This body is the middle of a laser cutting head; heights are given down from its top face, offsets from the beam axis. On top, a 50 mm square block with a 33 mm spigot is held by four M4 at ±19 mm. Inside, a 33 mm lens carrier slides down to 81 mm, moved by a dial with a 22 mm journal on the front at 48 mm, which an M3 set screw from the side keeps in. A window drawer, 28 mm wide and 14 high, enters the front at 96 mm and reaches 14 mm past the axis; two M3 thumb screws at ±21 mm hold it. Below it, nitrogen at 15 bar enters through an M8×1 fitting. The bottom, at 126 mm, takes a gas cone with a 30 mm spigot, 4 mm long, and four M3 on a 44 mm circle; the cone's 2 mm locating pin, 22 mm behind the axis, stands 2 mm into the body. The back bolts to a slide plate by four M4, ±16 mm across, at 24 and 78 mm; a sensor box and its board sit on one side. Yearly need: 100.

Every side has an interface square to the beam, so I mill the body from 50 mm square 6061-T6 bar, 126 mm long.

The lens bore is 33 mm wide and 81.2 deep. Below it an 18 mm bore carries light and gas. The dial's bore breaks into the lens bore, so its pin can reach the carrier.

The drawer's slot is 36.4 mm wide, more than the drawer. Its 4.2 mm corner radii then lie beside the drawer, which still fits the full height. A 1 mm lead-in spares the drawer's O-ring at the mouth. Further in, the ring slides over the 18 mm bore in the slot's floor and dips 0.3 mm into it, so a sharp rim could cut it at each window change. I round that rim by 0.5 mm, with a necked radius cutter that reaches it from below through the bore. The rim is then 19 mm wide, still well inside the 22.4 mm seal.

The slot leaves a U of about 1,040 mm². Gas inside the drawer's 22.4 mm seal pulls on it with 1.5 × 394 = 591 N, or 0.6 MPa on average, so the walls are ample.

Gas enters at 111 mm, below the window, and keeps its pressure off the lens.

CAD program (build123d, mm):

```python
"""Focus block. The top face is at z = 60 and z runs down toward the nozzle; the beam axis is at x = 175, y = 0, and the front faces +x."""

from collections import namedtuple
from math import cos, radians, sin, tan
from build123d import *

X, Y, Z = (1, 0, 0), (0, 1, 0), (0, 0, 1)
BACK, NEAR, DOWN = (-1, 0, 0), (0, -1, 0), (0, 0, -1)


def side(y):
    """The plane square to Y at y, drawn in x and z."""
    return Plane.XZ.offset(-y)


def outline(corners):
    """The face inside corners (u, v) or rounded corners (u, v, radius)."""
    points, ends, edges = [Vector(c[0], c[1]) for c in corners], [], []
    for k, (p, corner) in enumerate(zip(points, corners)):
        a, b = (points[k - 1] - p).normalized(), (points[(k + 1) % len(points)] - p).normalized()
        half, r = radians(a.get_angle(b)) / 2, corner[2] if len(corner) > 2 else 0
        ends.append((p + a * (r / tan(half)), p + (a + b).normalized() * (r / sin(half) - r), p + b * (r / tan(half))) if r else (p,))
    for here, following in zip(ends, ends[1:] + ends[:1]):
        edges += [Edge.make_three_point_arc(*here)] if len(here) > 1 else []
        edges.append(Edge.make_line(here[-1], following[0]))
    return Face(Wire(edges))


def oblong(u0, u1, v0, v1, r=0):
    """A rectangle with rounded corners."""
    return outline([(u0, v0, r), (u1, v0, r), (u1, v1, r), (u0, v1, r)])


def across(axis, at):
    """The plane square to an axis: drawn in y and z for X, in x and z for Y, in x and y for Z."""
    return {X: Plane.YZ.offset(at), Y: side(at), Z: Plane.XY.offset(at)}[axis]


def pad(face, axis, start, end, mode=Mode.ADD):
    """Extrudes a face along an axis of the part that is being built."""
    return extrude(across(axis, start) * face, amount=end - start, dir=axis, mode=mode)


def pocket(face, axis, start, end):
    return pad(face, axis, start, end, Mode.SUBTRACT)


def blend(axis, sections, ruled=True, mode=Mode.ADD):
    """Lofts through sections (place along the axis, face)."""
    return loft([across(axis, at) * face for at, face in sections], ruled=ruled, mode=mode)


def turned(profile, mode=Mode.ADD):
    """Revolves a profile of (diameter, z) or (diameter, z, chamfer) about Z."""
    return revolve(Plane.XZ * outline([(d / 2, z) for d, z in chamfered(profile)]), Axis.Z, mode=mode)


def chamfered(profile):
    """The profile with each chamfer drawn as two points."""
    points, out = [Vector(p[0] / 2, p[1]) for p in profile], []
    for k, (p, corner) in enumerate(zip(points, profile)):
        near = (points[k - 1], points[(k + 1) % len(points)])
        out += [p + (q - p).normalized() * corner[2] for q in near] if len(corner) > 2 else [p]
    return [(2 * p.X, p.Y) for p in out]


LEAD_IN = 0.5
TAP_RUN_OUT = 3
DRILL_POINT = 140
REAM_STOCK = 0.2
Holes = namedtuple("Holes", "kind points way d depth through sink pitch point", defaults=(False, None, None, DRILL_POINT))
Recess = namedtuple("Recess", "face axis start end")
BoltCircle = namedtuple("BoltCircle", "pcd count thread start")
PITCH = {3: 0.5, 4: 0.7, 5: 0.8, 6: 1, 8: 1.25, 10: 1.5, 12: 1.75, 16: 2, 20: 2.5}


def on(axis, at, places):
    """Points of the plane across(axis, at)."""
    return [{X: (at, u, v), Y: (u, at, v), Z: (u, v, at)}[axis] for u, v in places]


def ring(circle, u=0, v=0):
    """The places of a bolt circle about (u, v)."""
    angles = [radians(circle.start + 360 * k / circle.count) for k in range(circle.count)]
    return [(u + circle.pcd / 2 * cos(a), v + circle.pcd / 2 * sin(a)) for a in angles]


def grid(us, vs):
    return [(u, v) for u in us for v in vs]


def holes(kind, way, at, places, d, depth, **more):
    return Holes(kind, on(tuple(map(abs, way)), at, places), way, d, depth, **more)


def tapped(way, at, places, thread, depth, through=False, pitch=None, sink=None):
    return holes("tap", way, at, places, thread, depth, through=through, pitch=pitch or PITCH[thread], sink=sink)


def stepped(way, at, centre, *steps):
    """A stepped bore from the face at; each step is (kind, diameter, where its floor lies)."""
    starts = [at] + [floor for _, _, floor in steps]
    return [holes(kind, way, start, [centre], d, abs(floor - start)) for start, (kind, d, floor) in zip(starts, steps)]


def hole_tool(h):
    """What one hole takes away, with its mouth at the origin."""
    profile = [(0, h.sink[1]), h.sink, (h.sink[0], 0)] if h.sink else [(0, 0)]
    profile += [(h.d + 2 * LEAD_IN, 0), (h.d, -LEAD_IN)] if h.kind == "seat" else [(h.d, 0)]
    profile.append((h.d, -h.depth))
    if h.kind == "tap" and not h.through:
        profile += [(h.d - h.pitch, -h.depth), (h.d - h.pitch, -h.depth - TAP_RUN_OUT * h.pitch)]
    if h.kind == "ream" and not h.through:
        profile += [(h.d - REAM_STOCK, -h.depth), (h.d - REAM_STOCK, -h.depth - 0.5)]
    d, floor = profile[-1]
    pointed = h.kind in ("drill", "tap", "ream") and not h.through and d <= 25
    with BuildPart() as tool:
        turned(profile + [(0, floor - pointed * d / 2 / tan(radians(h.point / 2)))])
    return tool.part


def machine(*features):
    """Takes holes and recesses out of the part that is being built."""
    for feature in features:
        if isinstance(feature, Recess):
            pocket(*feature)
        else:
            tool = hole_tool(feature)
            add([Location(Plane(p, z_dir=feature.way)) * tool for p in feature.points], mode=Mode.SUBTRACT)


FINE = 1
O_RING_GAP = 0.8  # the share of an O-ring's cord that is left when it is squeezed
BEAM_AXIS, HEAD_HALF, HEAD_EDGE = (175, 0), 25, 3
HEAD_JOINT_Z = 60
HEAD_BOTTOM_Z = 186
NOZZLE_Z = 282
HEAD_FIXINGS = grid((-16, 16), (84, 138))
HEAD_BACK_X, HEAD_FRONT_X = BEAM_AXIS[0] - HEAD_HALF, BEAM_AXIS[0] + HEAD_HALF
DIAL_Z = 108
DIAL_D = 42
DRAWER_Z = 156
DRAWER_H = 14
DRAWER_W = 28
LENS_CELL = (33, 14)
LENS_DEPTH = 9
FOCUS_F = 150
FOCUS_CELL_Z = NOZZLE_Z - FOCUS_F - LENS_DEPTH
FOCUS_TRAVEL = 4
DIAL_JOURNAL = (22, 8)
DIAL_KEEPER = (3, 12)
DIAL_GROOVE = (18, 3.2, 4.5)
DIAL_RING = (22, 1.5)
CONE_RING = (30, 1.5)
GAS_BORE = 16
DRAWER_SLOT_R = 4.2
DRAWER_LEAD_IN = 1
DRAWER_RIM_R = 0.5  # rounds the rim of the gas bore in the slot's floor, which the drawer's O-ring slides over
CONE_SPIGOT_L = 4
CONE_BOLTS = BoltCircle(44, 4, 3, 45)
CONE_PIN = (2, 6)
CONE_PIN_OUT = 2
FLANGE_PIN_PLACE = (-CONE_BOLTS.pcd / 2, 0)
TIE_RODS = grid((BEAM_AXIS[0] - 19, BEAM_AXIS[0] + 19), (-19, 19))
GAS_PORT, DRAWER_SCREWS = (BEAM_AXIS[0], 171), grid((-21, 21), [DRAWER_Z])
SENSOR_BOARD_Z = 109
SENSOR_BOX_SCREWS = [(BEAM_AXIS[0] + 12, 77), (BEAM_AXIS[0] + 12, 141)]
SENSOR_BOARD_HOLES = [(-9, -19), (9, 19)]


def shifted(places, by):
    return [(u + by[0], v + by[1]) for u, v in places]


HEAD_SECTION = oblong(HEAD_BACK_X, HEAD_FRONT_X, -HEAD_HALF, HEAD_HALF, HEAD_EDGE)
GAS_THREAD = 8
FOCUS_FLOOR_Z, CONE_RING_H = FOCUS_CELL_Z + LENS_CELL[1] + FOCUS_TRAVEL + 0.2, O_RING_GAP * CONE_RING[1]
FOCUS_TOP = [*stepped(DOWN, HEAD_JOINT_Z, BEAM_AXIS, ("seat", LENS_CELL[0], FOCUS_FLOOR_Z)), tapped(DOWN, HEAD_JOINT_Z, TIE_RODS, 4, 12)]
FOCUS_BOTTOM = [*stepped(Z, HEAD_BOTTOM_Z, BEAM_AXIS, ("room", CONE_RING[0] + 2.5 * CONE_RING[1], HEAD_BOTTOM_Z - CONE_RING_H), ("room", CONE_RING[0], HEAD_BOTTOM_Z - CONE_SPIGOT_L - 0.5)),
                tapped(Z, HEAD_BOTTOM_Z, ring(CONE_BOLTS, *BEAM_AXIS), CONE_BOLTS.thread, 7.5), holes("drill", Z, HEAD_BOTTOM_Z, shifted([FLANGE_PIN_PLACE], BEAM_AXIS), CONE_PIN[0] + 0.2, CONE_PIN_OUT + 1),
                holes("drill", Z, HEAD_BOTTOM_Z, [BEAM_AXIS], GAS_BORE + 2, HEAD_BOTTOM_Z - FOCUS_FLOOR_Z, through=True)]
DIAL_DOT = (1.5, 0.4)


def drawer_slot(grown=0):
    half_w, half_h = DRAWER_W / 2 + DRAWER_SLOT_R + grown, DRAWER_H / 2 + grown
    return oblong(-half_w, half_w, DRAWER_Z - half_h, DRAWER_Z + half_h, DRAWER_SLOT_R + grown)


FOCUS_FRONT = [Recess(drawer_slot(), X, HEAD_FRONT_X, BEAM_AXIS[0] - 15),
               *stepped(X, HEAD_FRONT_X, (0, DIAL_Z), ("room", DIAL_RING[0] + 2 * O_RING_GAP * DIAL_RING[1], HEAD_FRONT_X - 2), ("room", DIAL_JOURNAL[0], HEAD_FRONT_X - 13)),
               tapped(X, HEAD_FRONT_X, DRAWER_SCREWS, 3, 7), holes("drill", X, HEAD_FRONT_X, [(0, DIAL_Z - DIAL_D / 2 - 3)], *DIAL_DOT)]
DIAL_KEEPER_THREAD = tapped(NEAR, -HEAD_HALF, [(HEAD_FRONT_X - DIAL_GROOVE[2], DIAL_Z)], DIAL_KEEPER[0], 15, through=True)
FOCUS_BACK = tapped(BACK, HEAD_BACK_X, HEAD_FIXINGS, 4, 7.5)
GAS_INLET = tapped(NEAR, -HEAD_HALF, [GAS_PORT], GAS_THREAD, 18, through=True, pitch=FINE)
SENSOR_BOARD_PLACES = [(BEAM_AXIS[0] + u, SENSOR_BOARD_Z - v) for u, v in SENSOR_BOARD_HOLES]
SENSOR_THREADS = tapped(Y, HEAD_HALF, SENSOR_BOX_SCREWS + SENSOR_BOARD_PLACES, 3, 6.5)

with BuildPart() as part:
    pad(HEAD_SECTION, Z, HEAD_JOINT_Z, HEAD_BOTTOM_Z)
    machine(*FOCUS_TOP, *FOCUS_BOTTOM, *FOCUS_FRONT, FOCUS_BACK, GAS_INLET, DIAL_KEEPER_THREAD, SENSOR_THREADS)
    blend(X, [(HEAD_FRONT_X - DRAWER_LEAD_IN, drawer_slot()), (HEAD_FRONT_X, drawer_slot(DRAWER_LEAD_IN))], mode=Mode.SUBTRACT)
    fillet([e for e in part.edges().filter_by(GeomType.CIRCLE) if abs(e.center().Z - DRAWER_Z - DRAWER_H / 2) < 0.01], DRAWER_RIM_R)

result = part.part
```
